- Closes one end of a slotted air cylinder, feeds its chamber and stops the piston.
- Datum: outer end face (depth), middle of the 52 mm square section (height, side).
- Barrel: starts at depth 20; 32 mm bore, axis 5.5 up; air galleries at ±10, 14.5 down, each sealed by a 6 × 1.5 mm O-ring.
- Screws: four M5 on a 41 mm square, heads 9 × 15 mm, not to stand out.
- Piston: 22 mm flat nose, stops at depth 23.
- Cushion tube: 10 mm, on the bore axis, from depth 16.5.
- Cushion needle: M4 × 0.5, upright, at depth 15.5, 8.5 to the side; seat 9.5 up. Its O-ring seals in a 5 mm bore; a 6 × 0.5 mm washer above, flush with the top, keeps it in.
- Sealing strip: passes over the top, 9.6 wide, middle underside 21.5 up; a 3 mm wide jaw presses on it at depth 3.9.
- Strip clamp on top: M3 screws at depth 8, ±8.2.
- Hose: G1/8, from either side.
- 8 bar: 643 N on the cap from the bore, up to 51 N from each gallery. 1,500 a year.

Bores enter here from all six sides and several are seal seats, so a casting would still need nearly all the machining. The cap is milled from 6061-T6 bar.

A 31.8 mm spigot reaches 8 mm into the barrel. Its groove leaves 1.55 mm for a 2 mm O-ring, a squeeze of 22 %. A 24 mm recess, 5 mm deep, lets the piston nose in to its stop. Screw heads sink 15.2 mm, leaving 4.8 mm of metal under each. The bore lies 5.5 mm above the screws' middle, so the upper two carry the most: 643 × 26 / 41 / 2 = 204 N each, and 102 × 6 / 41 / 2 = 7 N more from the galleries. Round a 9 mm head, 211 N shears that metal with only 1.6 MPa.

The side ports run through 10 mm below the middle, where they meet the gallery links but miss the tube's passage. A bore from underneath joins the two and also reaches the needle's seat; its mouth is plugged. A 2 mm hole brings cushion air from the recess to the needle.

The top has a 10 mm channel for the sealing strip, with a raised land 3.4 mm wide under the jaw, so the clamp presses on the strip's middle and not on its wings.

The part in CadQuery (millimetres):

```python
"""Near cap. What is marked far shapes the cap at the barrel's other end and is idle here."""

import math
import cadquery as cq

SIZE, CORNER_R, CAP_L, SCREW_SQUARE = 52, 2.5, 20, 41
HALF = SIZE / 2
BORE_Z = 5.5
M3 = (3, 0.5, 2.5)
M4_FINE = (4, 0.5, 3.5)
G18 = (9.73, 0.907, 8.8)
M5_CLEAR = 5.5
DRILL_POINT = 140
LEAD_IN = 0.4
EDGE_BREAK = 0.3
GALLERY_Y = 10
GALLERY_Z = -14.5
HEAD_BORE, HEAD_DEPTH = 9.2, 15.2
NOTCH_W, NOTCH_Z = 10, 20.7
SPIGOT_D, SPIGOT_END, RELIEF_D, RELIEF_END = 31.8, 28, 30.2, 22.2
RING_GROOVE_D = 28.9
RING_GROOVE = (23.7, 26.4)
RECESS_D, RECESS_X, TUBE_SEAT_X, PLENUM_D, PLENUM_X = 24, 23, 16.5, 9, 6
PORT_X, INNER_PORT_X, LOW_PORT_Z, HIGH_PORT_Z = 8.5, 12.5, -10, 6.5
PORT_THREAD, PORT_CORE, PORT_LEAD = 8, 11.5, 0.4
UNDER_PORT_Y, RISER_TOP, FEED_D, LINK_D, LINK_X = -7.5, 6.5, 6, 5, 9
FAR_FEEDS = [(PORT_X, HALF, HIGH_PORT_Z), (INNER_PORT_X, -HALF, BORE_Z)]  # the second passes under the needle's seat
GALLERY_SEAT = (9, 1.15)
BLOCK_SCREW_X, BLOCK_SCREW_Y = 8, 8.2
BLOCK_THREAD, BLOCK_CORE = 6.5, 8.5
ANVIL_W, ANVIL_Z = 3.4, 21.4  # the land on which the sealing strip's web is clamped
NEEDLE_X, NEEDLE_Y = 15.5, -8.5
GLAND_D, GLAND_Z, GLAND_DRILL, GLAND_FLOOR = 5, 19.6, 4.8, 19
NEEDLE_THREAD_Z, VALVE_Z, VALVE_D, VALVE_END_Z = 12, 9.5, 2.2, 5.5
BLEED_D, BLEED_Z, GLAND_LEAD = 2, 11, 0.3
TUBE_D = 10
KEEPER_H = 0.5
KEEPER_SEAT = 6.2


def drilled(piece, at, way, *steps):
    """Takes a stepped hole out of the piece in hand: steps are (diameter, depth), and the last ends in the drill's point."""
    mouth = cq.Workplane(cq.Plane(origin=at, normal=way))
    for d, depth in steps:
        piece = piece.cut(mouth.circle(d / 2).extrude(depth))
    tip = d / 2 / math.tan(math.radians(DRILL_POINT / 2))
    return piece.cut(cq.Solid.makeCone(d / 2, 0, tip, mouth.plane.toWorldCoords((0, 0, depth)), mouth.plane.zDir))


def countersunk(piece, at, way, d, size=LEAD_IN):
    """A 45 degree lead-in at the mouth of a hole."""
    return piece.cut(cq.Solid.makeCone(d / 2 + size, d / 2 - 0.1, size + 0.1, cq.Vector(at), cq.Vector(way)))


def ports(far):
    """A cap's G1/8 ports: mouth, way out, depth of the core hole. The first takes the hose and the rest are plugged.
    The far cap's lower side ports lead through the galleries to the near chamber."""
    side = 1 if far else -1
    front, back, down = (0, side, 0), (0, -side, 0), (0, 0, -1)
    if far:
        low = HALF - GALLERY_Y + LINK_D / 2
        return [((PORT_X, HALF, HIGH_PORT_Z), front, PORT_CORE), ((INNER_PORT_X, HALF, LOW_PORT_Z), front, low),
                ((INNER_PORT_X, -HALF, HIGH_PORT_Z), back, PORT_CORE), ((INNER_PORT_X, -HALF, LOW_PORT_Z), back, low),
                ((PORT_X, 0, -HALF), down, HALF + RISER_TOP)]
    return [((PORT_X, -HALF, LOW_PORT_Z), front, HALF + 1), ((PORT_X, HALF, LOW_PORT_Z), back, HALF + 1),
            ((INNER_PORT_X, UNDER_PORT_Y, -HALF), down, HALF + RISER_TOP)]


far = False

r = SPIGOT_D / 2
cap = (
    cq.Workplane("XY")
    .box(CAP_L, SIZE, SIZE, centered=(False, True, True))
    .edges("|X").fillet(CORNER_R)
    .faces("<X").chamfer(EDGE_BREAK)
)

# Spigot with its O-ring groove, and the recess that stops the piston
spigot = (
    cq.Workplane("XY", origin=(0, 0, BORE_Z))
    .polyline([(CAP_L, 0), (CAP_L, RELIEF_D / 2), (RELIEF_END, RELIEF_D / 2), (RELIEF_END, r), (RING_GROOVE[0], r),
               (RING_GROOVE[0], RING_GROOVE_D / 2), (RING_GROOVE[1], RING_GROOVE_D / 2), (RING_GROOVE[1], r),
               (SPIGOT_END - LEAD_IN, r), (SPIGOT_END, r - LEAD_IN), (SPIGOT_END, RECESS_D / 2 + LEAD_IN),
               (SPIGOT_END - LEAD_IN, RECESS_D / 2), (RECESS_X, RECESS_D / 2), (RECESS_X, 0)])
    .close()
    .revolve(360, (0, 0, 0), (1, 0, 0))
)
cap = cap.union(spigot)
cap = (
    cap.copyWorkplane(cq.Workplane("ZY"))
    .rarray(SCREW_SQUARE, SCREW_SQUARE, 2, 2)
    .cboreHole(M5_CLEAR, HEAD_BORE, HEAD_DEPTH, CAP_L)
)

# Channel and anvil for the sealing strip, and the clamp block's threads
notch = cq.Workplane("XY", origin=(0, 0, NOTCH_Z))
cap = cap.cut(notch.box(CAP_L, NOTCH_W, HALF - NOTCH_Z, centered=(False, True, False)))
cap = cap.union(notch.box(CAP_L, ANVIL_W, ANVIL_Z - NOTCH_Z, centered=(False, True, False)))
for side in (-1, 1):
    cap = drilled(cap, (BLOCK_SCREW_X, side * BLOCK_SCREW_Y, HALF), (0, 0, -1), (M3[0], BLOCK_THREAD), (M3[2], BLOCK_CORE))
for mouth, way, depth in ports(far):
    cap = drilled(cap, mouth, -cq.Vector(way), (G18[0], PORT_THREAD), (G18[2], depth))
    cap = countersunk(cap, mouth, -cq.Vector(way), G18[0], PORT_LEAD)
if far:
    for x, y, z in FAR_FEEDS:
        cap = drilled(cap, (x, y, z), (0, -y, 0), (FEED_D, HALF))

# Seat of the cushion tube, and the ways to the barrel's galleries
cap = drilled(cap, (RECESS_X, 0, BORE_Z), (-1, 0, 0), (TUBE_D, RECESS_X - TUBE_SEAT_X), (PLENUM_D, RECESS_X - PLENUM_X))
cap = countersunk(cap, (RECESS_X, 0, BORE_Z), (-1, 0, 0), TUBE_D)
for side in (-1, 1):
    cap = drilled(cap, (CAP_L, side * GALLERY_Y, GALLERY_Z), (-1, 0, 0), GALLERY_SEAT, (LINK_D, CAP_L - LINK_X))

# Cushion valve: gland, thread, chamber and seat, and the bleed hole from the cylinder
needle = (NEEDLE_X, NEEDLE_Y, HALF)
cap = drilled(cap, needle, (0, 0, -1), (KEEPER_SEAT, KEEPER_H), (GLAND_D, HALF - GLAND_Z), (GLAND_DRILL, HALF - GLAND_FLOOR),
              (M4_FINE[0], HALF - NEEDLE_THREAD_Z), (M4_FINE[2], HALF - VALVE_Z), (VALVE_D, HALF - VALVE_END_Z))
cap = countersunk(cap, (NEEDLE_X, NEEDLE_Y, HALF - KEEPER_H), (0, 0, -1), GLAND_D, GLAND_LEAD)
cap = drilled(cap, (RECESS_X, NEEDLE_Y, BLEED_Z), (-1, 0, 0), (BLEED_D, RECESS_X - NEEDLE_X))

result = cap
```
